Please design the face half of a toy robot's head, 200,000 a year, for indoor use. Datum: middle of the flat seam with the rear half; x across, z up.

- Seam: an oval 56 mm wide, z -22.7 to 24.3. Four 2 x 6 tapping screws come from behind at (±17, 17.1) and (±18, -16.4), heads seated 2.2 behind the seam. The rear half has 4.3 mm sockets there, 1 deep.
- Visor: 49.4 wide, z -13.3 to 16.9, its flat back 8.6 ahead of the seam. It takes 2 x 6 screws from behind at (±17, 1.5).
- Neck, on the z axis: 22.4 mm collar, grooved from z -21 to -19.6 to radius 9.8, with flats at x ±8.8.
- Trapped at the seam: a crown, 22.2 wide, reaching 9.8 ahead, underside at z 21.1; two ears reaching 3.8 ahead, z -10.2 to 4.4, feet at x ±23.6. Inside the shell, a tongue flush with the crown's underside, 7.6 wide and z 21.1 to 22.5, reaches 11.8 ahead, and flanges above and below each ear reach 2 ahead, z -11.3 to 5.5; they keep these pieces from being pulled out.

Half of a 50 N press on the head passes through here to the neck.

Six neighbours meet this shell, and most of them can be held by shape alone. I injection mould it in ABS, parted on the seam. The openings for neck, crown and ears are notches in the seam's edge, so the core forms them in a straight pull and no slides are needed.

The wall is 1.2 mm. At the neck a lip of the same thickness enters the 1.4 mm groove, and the flats key the head. Blades behind the ears and two ribs under the crown keep those pieces from being pushed in.

Each screw post is 4.2 mm across and ends in a 1 mm tapered spigot, which finds the rear half's socket. The screws get 4.8 mm of thread; the pilots run deeper to core out the posts. The visor sits in a recess with a 1.2 mm floor, which has moulded holes for its two screws. Chin and brow would otherwise be solid lumps, so they are cored from behind.

The model, in CadQuery:

```python
"""Head front."""

import math
import cadquery as cq

UP, DOWN, AHEAD, BACK = (0, 0, 1), (0, 0, -1), (0, -1, 0), (0, 1, 0)
SIDES = (1, -1)
WALL = 1.2
DRAFT = 0.7
GAP = 0.1
LEAD_IN = 0.3
PILOT_D = 1.6
CLEAR_D = 2.2
POST_D = 4.2
TORSO_Y = -7.8
NECK_R = 11.2
GROOVE_R = 9.8
GROOVE_FLAT = 8.8
GROOVE_Z = (44, 45.4)
HEAD_AT = (0, TORSO_Y, 65)
HEAD_WALL = 1.2
SEAM = (28, 24.3, -22.7, 2.4, 3.3)  # half width, top, bottom, fullness above and below
FACE_ROWS = [(0, 0.4, -20.4, 20.3, -19, 16.9, -14.6, 0.3), (14, 0.4, -20.3, 20.8, -18.8, 17.3, -14.6, 0.3), (27, 0.4, -20, 22, -18.3, 18.5, -14.5, 0.3), (41, 0.4, -18.9, 24.8, -17.3, 21.3, -13.8, 0.3),
             (50, 0.7, -16.8, 26.3, -15.4, 23.5, -13.1, 0.3), (56, 0.7, -14.6, 27, -13.8, 24.4, -12.8, 0.35), (60, 0.4, -7.7, 27.4, -11.4, 24.8, -12.7, 0.5), (75, 0.4, -8.9, 26.9, -12.3, 25, -13.3, 0.5),
             (90, 0.4, -9.4, 26.6, -13.1, 24.6, -13.7, 0.5), (105, 0.4, -9.5, 27.1, -13.8, 24.2, -14.3, 0.5), (116, 0.6, -9.6, 26.8, -14.4, 21.5, -16, 0.5), (125, 0.7, -10.1, 25.7, -14.9, 20.4, -16.7, 0.5),
             (145, 1.1, -11, 21.4, -16.4, 15.6, -18, 0.5), (163, 0.9, -11.5, 18.9, -16.8, 13.6, -18.2, 0.5), (180, 0.8, -11.6, 18.2, -16.9, 13.1, -18.2, 0.5)]
VISOR_EDGE = [(0, -13.4), (18.6, -12.2), (20, -8.7), (24.2, -7), (24.8, 0), (23.3, 9), (20.8, 13.9), (16, 15.9), (8, 16.7), (0, 17)]
VISOR_FLOOR = -8.6
VISOR_Z = 1.5
VISOR_SCREWS, FACE_WINDOW = [(s * 17, VISOR_Z) for s in SIDES], (28, 25, 5)
CHIN_POCKET, CHIN_DEPTH = [(0, -14.8), (20, -13.7), (21.2, -10.4), (30, -10.4), (30, -26)], 16.2
BROW_ROWS, BROW_SLOPE = [(0, 18.2, -14.4), (8, 17.9, -14.2), (14, 17.5, -13.8), (17, 17, -13.3)], 40
HEAD_SCREWS = [(s * x, z) for x, z in ((17, 17.1), (18, -16.4)) for s in SIDES]
HEAD_PILOTS = (14.4, 14.4, 13.4, 13.4)  # deeper than the screws need, to core out their posts
HEAD_SPIGOT = 1
CROWN = [(4.9, -9.8), (11.1, 0), (8.4, 3.4), (0, 2)]
CROWN_Z = 21.1
EAR_BASE = [(0, -10.2), (8.8, -9), (10.6, -7), (10.6, 1.4), (8.8, 3.6), (0, 4.4), (-2.2, 4.2), (-3.8, 2.6), (-3.8, -8.4), (-2.2, -10)]
EAR_FOOT = 23.6
CURVE_STEPS = 8  # points per span of the face's curves


def tan(angle):
    return math.tan(math.radians(angle))


def step(start, length, angle):
    return (start[0] + length * math.cos(math.radians(angle)), start[1] + length * math.sin(math.radians(angle)))


def rod(start, way, length, d, draft=0):
    """A round post or hole that narrows by its draft along the way."""
    start, way = cq.Vector(*start), cq.Vector(*way)
    if draft:
        return cq.Solid.makeCone(d / 2, d / 2 - length * tan(draft), length, start, way)
    return cq.Solid.makeCylinder(d / 2, length, start, way)


def pilot(start, way, length, d=PILOT_D, draft=DRAFT, lead=LEAD_IN):
    """The hole for a tapping screw or a pin, with its lead-in."""
    return rod(start, way, length, d, draft).fuse(rod(start, way, 1.5 * lead, d + 2 * lead, 45))


def ring_of(points):
    return cq.Wire.makePolygon([cq.Vector(*p) for p in points], close=True)


def slab(x0, x1, y0, y1, z0, z1, draft=0, plane=cq.Plane.XZ()):
    """A block that narrows by its draft from z0 to z1."""
    (x0, x1), (y0, y1), lean = sorted((x0, x1)), sorted((y0, y1)), (z1 - z0) * tan(draft)
    foot = cq.Plane((x0, y1, z0), (1, 0, 0), AHEAD)
    wedge = cq.Solid.makeWedge(x1 - x0, z1 - z0, y1 - y0, lean, lean, x1 - x0 - lean, y1 - y0 - lean)
    return wedge.moved(cq.Location(plane) * cq.Location(foot))


def both_sides(half):
    """A closed outline from its half on +x."""
    return half + [(-x, y) for x, y in reversed(half) if x]


def neck_groove(grow=0):
    """The groove's core: round, with a flat on each side that keys the head."""
    flat, end = GROOVE_FLAT + grow, GROOVE_FLAT + grow - 12 * tan(1)
    return (
        cq.Workplane(origin=(0, 0, 30))
        .polyline(both_sides([(end, -12), (flat, 0), (end, 12)]))
        .close()
        .extrude(30)
        .intersect(cq.Workplane(obj=rod((0, 0, GROOVE_Z[0] - 3), UP, 8, 2 * (GROOVE_R + grow))))
    )


def oval_point(angle, width, top, bottom, above, below):
    """The point of an oval at that angle from its top; above and below say how full it is (2: an ellipse)."""
    up, across = step((0, 0), 1, angle)
    power, height = (above, top) if up > 0 else (below, -bottom)
    r = (abs(across / width) ** power + abs(up / height) ** power) ** (-1 / power)
    return r * across, r * up


def smooth_curve(points):
    """A curve that starts and ends at the outer points and touches the lines between the others halfway."""
    ends = [points[0], *((a + b) * 0.5 for a, b in zip(points[1:], points[2:-1])), points[-1]]
    along = [i / CURVE_STEPS for i in range(CURVE_STEPS)]
    track = [a * (1 - t) ** 2 + b * (2 * t * (1 - t)) + c * t**2 for a, b, c in zip(ends, points[1:-1], ends[1:]) for t in along]
    track.append(points[-1])
    return cq.Edge.makeSpline(track, parameters=[i / CURVE_STEPS for i in range(len(track))])


def face_section(angle, inset):
    """The curve from the seam into the visor's opening, at that angle from the top."""
    a, b = next((a, b) for a, b in zip(FACE_ROWS, FACE_ROWS[1:]) if abs(angle) <= b[0])
    _, lean, shoulder, corner_r, corner_y, end_r, end_y, blunt = (u + (v - u) * (abs(angle) - a[0]) / (b[0] - a[0]) for u, v in zip(a, b))
    r = math.hypot(*oval_point(angle, *SEAM))

    def at(radius, y):
        return cq.Vector((radius - inset) * math.sin(math.radians(angle)), y * (1 - inset / 15), (radius - inset) * math.cos(math.radians(angle)))

    before, corner, after = at(r - lean, shoulder), at(corner_r, corner_y), at(end_r, end_y)
    points = [at(r, 0), at(r - 0.35 * lean, shoulder / 2), before, corner + (before - corner) * blunt, corner, corner + (after - corner) * blunt, after, at(0.7 * end_r, -16)]
    return cq.Wire.assembleEdges([smooth_curve(points)])


def helmet_front(inset=0):
    sections = [face_section(angle, inset) for angle in range(-180, 180, 4)]
    skin = cq.Workplane(obj=cq.Solid.makeLoft(sections + sections[:1])).faces("%BSPLINE").val()
    caps = [cq.Face.makeFromWires(cq.Wire.assembleEdges([rim])) for rim in skin.Edges() if rim.IsClosed()]
    return cq.Solid.makeSolid(cq.Shell.makeShell([skin, *caps]))


def visor_prism(y0, y1, draft=0):
    """The visor's outline, drawn from y0 to y1."""
    def edge(inset, y):
        half = [cq.Vector(x * (1 - inset / 24), y, 1.6 + (z - 1.6) * (1 - inset / 15.2)) for x, z in VISOR_EDGE]
        other = [cq.Vector(-p.x, p.y, p.z) for p in half]
        return cq.Wire.assembleEdges([
            cq.Edge.makeThreePointArc(other[1], half[0], half[1]),
            cq.Edge.makeThreePointArc(*half[1:4]),
            cq.Edge.makeSpline(half[3:] + other[-2:2:-1]),
            cq.Edge.makeThreePointArc(*other[3:0:-1]),
        ])
    return cq.Solid.makeLoft([edge(0, y0), edge(abs(y1 - y0) * tan(draft), y1)], True)


def crown_prism(grow, z0, z1):
    a, b, c, d = [(x + grow * (x > 0), y + grow * ((y > 0) - (y < 0))) for x, y in CROWN]
    return (
        cq.Workplane(origin=(0, 0, z0))
        .moveTo(-c[0], c[1])
        .lineTo(-b[0], b[1])
        .lineTo(-a[0], a[1])
        .lineTo(*a)
        .lineTo(*b)
        .lineTo(*c)
        .threePointArc(d, (-c[0], c[1]))
        .close()
        .extrude(z1 - z0)
    )


def ear_rim(inset, x):
    """The ear's outline, seen from the side."""
    return ring_of([(x, 3.4 + (y - 3.4) * (1 - inset / 7.2), -2.9 + (z + 2.9) * (1 - inset / 7.2)) for y, z in EAR_BASE])


def seam_notches(reach=8):
    """The openings for crown, ears and neck, which the two shells close round."""
    ears = [cq.Solid.makeLoft([ear_rim(-GAP, s * x) for x in (EAR_FOOT, EAR_FOOT + reach)], True) for s in SIDES]
    neck = neck_groove(GAP).union(cq.Workplane(obj=rod((0, 0, GROOVE_Z[0] + GAP), DOWN, reach, 2 * (NECK_R + GAP)))).translate((0, 0, -HEAD_AT[2]))
    return [crown_prism(GAP, CROWN_Z, CROWN_Z + reach), *ears, neck]


def neck_pad():
    return slab(-14, 14, -26, GROOVE_Z[1] - GAP - HEAD_AT[2], 0, 20, -DRAFT)


def ear_backs(length):
    """Blades behind the ears, which keep them from being pushed in."""
    return [slab(s * (EAR_FOOT - 1.9), s * (EAR_FOOT - 0.3), -6, 0, 0, length, -0.5) for s in SIDES]


def brow_core():
    def side(x, floor, knee):
        knee = (knee, floor + (VISOR_FLOOR - knee) * tan(DRAFT))
        tip = step(knee, 14, 180 - BROW_SLOPE)
        return ring_of([(x, y, z) for y, z in [(VISOR_FLOOR + 2, floor), knee, tip, (VISOR_FLOOR + 2, tip[1])]])
    return cq.Solid.makeLoft([side(*row) for row in [(-x, *rest) for x, *rest in BROW_ROWS[:0:-1]] + BROW_ROWS], True)


def head_front_room():
    """Behind the visor's floor the shell is one wall thick; ahead of it, chin and brow are cored out to the same wall."""
    chin = both_sides(CHIN_POCKET)
    rims = [ring_of([(x + math.copysign(lean, x) * bool(x), -depth, z - lean) for x, z in chin]) for depth, lean in ((7, 0), (CHIN_DEPTH, 0.15))]
    return (
        cq.Workplane(obj=cq.Solid.makeLoft(rims, True))
        .union(cq.Workplane(obj=slab(-30, 30, VISOR_FLOOR + WALL, 1, -26, 26, plane=cq.Plane.XY())))
        .union(cq.Workplane(obj=brow_core()))
        .intersect(cq.Workplane(obj=helmet_front(HEAD_WALL)))
    )


posts = [rod((x, 0, z), AHEAD, 20, POST_D, -DRAFT) for x, z in HEAD_SCREWS]
ties = [slab(0, 2.9, -1.9, 1.9, 0, 20, -DRAFT, cq.Plane((x, 0, z), (x, 0, z), AHEAD)) for x, z in HEAD_SCREWS[:2]]
ties += [slab(x - 1.1, x + 1.1, z, z + 2.8, 0, 20, -DRAFT) for x, z in HEAD_SCREWS[2:]]
crown_ribs = [slab(s * 2.4, s * 3.5, 17.2, CROWN_Z - 0.15, 1, 20, -0.5) for s in SIDES]
room = head_front_room().val().cut(*posts).cut(*ties, *crown_ribs).cut(neck_pad())

shell = cq.Workplane(obj=helmet_front()).cut(cq.Workplane(obj=visor_prism(VISOR_FLOOR, -24, -DRAFT))).cut(cq.Workplane(obj=room))
for blade in ear_backs(8):
    shell = shell.union(cq.Workplane(obj=blade))
for x, z in VISOR_SCREWS:
    shell = shell.cut(cq.Workplane(obj=rod((x, VISOR_FLOOR, z), BACK, WALL, CLEAR_D)))

width, height, corner_r = FACE_WINDOW
window = cq.Workplane("XZ", origin=(0, VISOR_FLOOR, VISOR_Z)).rect(width, height).extrude(-WALL).edges("|Y").fillet(corner_r)
shell = shell.cut(window)
for notch in seam_notches():
    shell = shell.cut(notch)

for x, z in HEAD_SCREWS:
    shell = shell.union(cq.Workplane(obj=rod((x, 0, z), BACK, HEAD_SPIGOT, POST_D, 5)))
for (x, z), depth in zip(HEAD_SCREWS, HEAD_PILOTS):
    shell = shell.cut(cq.Workplane(obj=pilot((x, HEAD_SPIGOT, z), AHEAD, depth)))

result = shell
```
